Between a robot's nodding joint and the plate that carries its head sits this part, one per robot and 100 a year. Take the middle of the nod axis as datum, with y along it. Two hubs, 54 mm across, face outward at y ±48, each with a 32 mm pilot standing out 3 mm. Each has four M4 threads on a 44 mm circle, at 0, 60, 120 and 180° over the upper half. One hub can slide 0.5 mm along the axis. The hubs are already in their fork, which is 72 wide and rises 30 above the axis, when this part is fitted from above. The head plate's underside lies 73 above the axis, with 4.5 mm holes at (±20, ±34), and is screwed down from above. A shopper's pull brings 30 N m about the axis.

A strip folded to an upside-down U joins two hubs and a flat plate in one piece. I use 3 mm 5052, laser cut and bent, because it bends without cracking and costs no tool. The legs are 96 apart inside; the sliding hub takes up the scatter of the bends.

Closed holes could not pass over the standing pilots. Each leg therefore has a slot 32.2 wide, open at the bottom, which drops over its pilot and centres the head. Four 4.5 mm holes round the slot's upper half take the hub screws. If one leg takes all of the 30 N m, its screws see 30,000 / (4 × 22) = 340 N each.

The strip is 60 wide, which leaves 14 mm of metal on each side of a slot; above it a leg sees 30,000 / 1,800 = 17 MPa. The top reaches 73 above the axis. Four reamed 5.4 mm holes there take clinch nuts, since nobody can hold a loose nut under the head plate.

The part in CadQuery (millimetres):

```python
"""Tilt bracket."""

import math
import cadquery as cq

SIDES = (-1, 1)  # left, right
CLEAR = {3: 3.4, 4: 4.5, 5: 5.5, 6: 6.6, 8: 9}  # ISO 273 clearance holes
CLINCH_D = 5.4  # hole for a self-clinching nut M4
PIVOT_Z = 672
HUB_PILOT = 32
HUB_PCD = 44
BRACKET_W = 96
BRACKET_L = 60
BRACKET_T = 3
BRACKET_SCREWS = (20, 34)
HEAD_PLATE_Z = 745


def corners(x, y):
    return [(i * x, j * y) for i in SIDES for j in SIDES]


def around(radius, *angles):
    return [(radius * math.cos(a), radius * math.sin(a)) for a in map(math.radians, angles)]


HUB_SCREWS = around(HUB_PCD / 2, 0, 60, 120, 180)

BRACKET_H, BRACKET_END = HEAD_PLATE_Z - PIVOT_Z, 9


def bent_block(width, height, radius):
    """A block from the legs' ends up to a height, its top edges rounded along x."""
    return (
        cq.Workplane("XY", origin=(0, 0, -BRACKET_END))
        .box(BRACKET_L, width, BRACKET_END + height, centered=(True, True, False))
        .edges("|X and >Z")
        .fillet(radius)
    )


# a folded strip; each inside radius is one thickness
bracket = bent_block(BRACKET_W + 2 * BRACKET_T, BRACKET_H, 2 * BRACKET_T).cut(
    bent_block(BRACKET_W, BRACKET_H - BRACKET_T, BRACKET_T)
)

# the legs' open slots drop over a hub's pilot
pilot_slot = (
    cq.Workplane("XZ")
    .center(0, -HUB_PILOT / 2)
    .slot2D(2 * HUB_PILOT + 0.2, HUB_PILOT + 0.2, 90)
    .extrude(BRACKET_W, both=True)
)
bracket = bracket.cut(pilot_slot).edges("|Y and <Z").fillet(4)

hub_holes = (
    cq.Workplane("XZ")
    .pushPoints(HUB_SCREWS)
    .circle(CLEAR[4] / 2)
    .extrude(BRACKET_W, both=True)
)
clinch_holes = (
    cq.Workplane("XY", origin=(0, 0, BRACKET_H - BRACKET_T))
    .pushPoints(corners(*BRACKET_SCREWS))
    .circle(CLINCH_D / 2)
    .extrude(BRACKET_T)
)

result = bracket.cut(hub_holes).cut(clinch_holes)
```
